- Gathers the torque of three planet gears and hands it to an output shaft.
- Datum: the shaft's axis, with z = 0 at the top of its head.
- The head is a hexagon, 10.0 mm across flats and 3.1 mm high.
- Three steel pins, 3 x 8 mm, stand at 9.9 mm radius, 120° apart. The planets run on them from z = 0.1 to 5.4.
- A bush's flange, 15.5 mm across, lies below at z = -3.2. The housing round it is 28.3 mm wide.
- The pins must run true to the shaft's ground journal, not to its rougher head.
- 3 N m at peak, in both directions, which is 101 N on each pin.
- Runs in grease at 23 rpm.
- 120,000 a year.

All that this part needs is a flat plate with four holes, a shape that a powder press makes in one stroke. Sintered steel suits the 120,000 a year and leaves only the pin holes to be reamed, together in one jig.

The plate is 3.1 mm thick, like the shaft's head, and so fits between planets and bush flange. It is 26.5 mm across, which leaves about 1.9 mm of metal outside each pin hole and 0.9 mm to the housing.

The holes are reamed to 0.01 mm under the pins' measured size, 2.99 mm for a pin of 3.00. A press of 0.03 mm would be too tight: elastically it means some 800 MPa round each hole, about twice what ordinary sintered steel bears, and the plate could crack there. With 0.01 mm it is about 270 MPa, and the grip of 180 MPa still exceeds the 106 MPa with which a loaded pin presses on the hole's edge. Each planet pushes 2.75 mm above the plate, so a pin bends with 101 x 2.75 = 278 N mm, about 105 MPa.

The central hexagon is 10.15 mm across flats. Its 0.075 mm a side lets a jig centre the pins on the ground journal while the adhesive sets. The hexagon itself then carries the torque.

CAD program (build123d, mm):

```python
"""Carrier. Here z = 0 is its underside, which lies at z = -3.1 from the brief's datum."""

from build123d import *

MODULE = 0.6
SUN_TEETH = 12
PLANET_TEETH = 21
ORBIT_R = MODULE * (SUN_TEETH + PLANET_TEETH) / 2
PRESS = 0.01  # under the pins' measured size; more could crack the plate
GLUE_PLAY = 0.15
SHAFT_HEAD = 10
CARRIER_D, CARRIER_Z = 26.5, (22.7, 25.8)
PLANET_PIN = (3, 8)
pin_hole = PLANET_PIN[0] - PRESS

with BuildPart() as carrier:
    with BuildSketch():
        Circle(CARRIER_D / 2)
        RegularPolygon((SHAFT_HEAD + GLUE_PLAY) / 2, 6, major_radius=False, mode=Mode.SUBTRACT)
        with PolarLocations(ORBIT_R, 3):
            Circle(pin_hole / 2, mode=Mode.SUBTRACT)
    extrude(amount=CARRIER_Z[1] - CARRIER_Z[0])

result = carrier.part
```
